A plate carriage runs above a dispenser's deck while its rail lies below, and this part joins them through a slot at the deck's rear that lets liquid through; 300 a year. With y from the wall behind the slot (forward negative) and z from the rail block's top, the block has four M3 holes on a 20 mm square about y −48; a belt clamp sits at y −21 with M3 screws at −27 and −15, tightened from above. The slot spans y −6 to 0, the deck's top is at z 42, and the tray rests at z 47 on four M3 screws at x ±14, y −28 and −15. Tray and plate weigh 4.7 N at y −51, a hand may stop them with 44 N as high as z 94, and a home switch has a 5 mm gap at y −70, reaching up to z −2 from below.

The load path has to go back, up through the slot and forward again, so one bent strip does it. I laser-cut it from 3 mm stainless, 40 wide, because it stands where liquid drips.

The upright is centred at y −3, with 1.5 mm free on each side in the slot. Plate and tray bend it with 4.7 x 48 = 226 N mm. Over 60 mm³ that is 4 MPa, and the plate sinks about 0.04 mm. A hand that stops a tall plate at its top twists the lower leg most, with 44 x 92 = 4,050 N mm, about 35 MPa.

The upper leg runs at z 44 to 47, 2 mm above the deck, and ends at y −34. That leaves the block's rear screws, at −38, open to a key. Two 6.5 mm holes in it give access to the clamp's screws below.

At the front the strip is bent down to z −11. This lip passes through the switch's gap with 1 mm on each side, so no separate flag is needed.

CAD program (build123d, mm):

```python
"""Carrier bracket. Cranked from the rail's block up through the slot behind the deck; its front lip is the home flag."""

from build123d import *

RIGHT = (1, 0, 0)
BACK = (0, 1, 0)
UP = (0, 0, 1)
DOWN = (0, 0, -1)
CLEAR = {3: 3.4, 4: 4.5, 5: 5.5}


def square(across, along=None, x=0, y=0):
    """Four points on a rectangle about x, y."""
    return [(x + i * across / 2, y + j * (along or across) / 2) for j in (-1, 1) for i in (-1, 1)]


def row(count, pitch, middle=0):
    return [middle + (k - (count - 1) / 2) * pitch for k in range(count)]


SKIRT_Z = 12
FLOOR_T = 2
FLOOR_TOP = SKIRT_Z + FLOOR_T
BED_T = 6
BED_TOP = FLOOR_TOP + BED_T
MGN12 = dict(w=12, h=8, pitch=25, holes=10, length=250, sunk=4.5, block=(45.4, 27, 13), under=3, screws=(20, 20), tapped=3.5)
RAIL_Y = -48
BLOCK_TOP = BED_TOP + MGN12["block"][2]
CRANK_T, CRANK_W, CRANK_Y, CRANK_TOP, CRANK_NOSE, FLAG_Y, FLAG_Z = 3, 40, -3, 80, -34, -70, 22
TRAY_SCREWS = square(28, 13, 0, -21.5)
BELT_Y = -21
CLAMP_SCREWS = row(2, 12, BELT_Y)


def facing(point, way, x=None):
    """A place at point with its z along way."""
    return Plane(point, x_dir=x or (BACK if abs(way[0]) > 0.5 else RIGHT), z_dir=way).location


def rounds(points, way, d, length, mode=Mode.ADD):
    """Cylinders that stand on the points and rise along way."""
    with Locations(*[facing(p, way) for p in points]):
        Cylinder(d / 2, length, align=(Align.CENTER, Align.CENTER, Align.MIN), mode=mode)


def holes(points, way, d, depth):
    rounds(points, way, d, depth, Mode.SUBTRACT)


def outline(corners, plane=Plane.XY, radius=0):
    """A sketch through corners (x, y) or (x, y, radius)."""
    with BuildSketch() as sketch:
        flat = [c[:2] for c in corners]
        turn = sum(a[0] * b[1] - a[1] * b[0] for a, b in zip(flat, flat[1:] + flat[:1]))
        Polygon(*(flat if turn > 0 else flat[::-1]), align=None)
        for x, y, r in [(*c, radius)[:3] for c in corners]:
            if r:
                fillet(sketch.vertices().sort_by_distance((x, y, 0))[0], r)
    return sketch.sketch.moved(plane.location)


def folded(line, t, plane):
    """The section of a sheet of thickness t along its middle line, with square bends of inner radius t."""
    line = [Vector(*p) for p in line]
    ways = [(b - a).normalized() for a, b in zip(line, line[1:])]
    sides = []
    for side in (1, -1):
        corners = []
        for p, a, b in zip(line, ways[:1] + ways, ways + ways[-1:]):
            turn = round(a.cross(b).Z)
            across = Vector(-a.Y - b.Y, a.X + b.X) * (side * t / (2 if turn else 4))
            corners.append(((p + across).X, (p + across).Y, abs(turn) * (t if turn == side else 2 * t)))
        sides.append(corners)
    return outline(sides[0] + sides[1][::-1], plane)


def at_z(points, z):
    return [(x, y, z) for x, y in points]


t, top = CRANK_T, CRANK_TOP - BLOCK_TOP
with BuildPart() as bracket:
    extrude(folded([(FLAG_Y, FLAG_Z - BLOCK_TOP), (FLAG_Y, t / 2), (CRANK_Y, t / 2), (CRANK_Y, top - t / 2), (CRANK_NOSE, top - t / 2)], t, Plane.YZ), CRANK_W / 2, both=True)
    holes(at_z(square(*MGN12["screws"], y=RAIL_Y), 0), UP, CLEAR[3], t)
    holes([(0, y, 0) for y in CLAMP_SCREWS], UP, 3, t)
    holes([(0, y, top) for y in CLAMP_SCREWS], DOWN, 6.5, t)
    holes(at_z(TRAY_SCREWS, top), DOWN, 3, t)

result = bracket.part
```
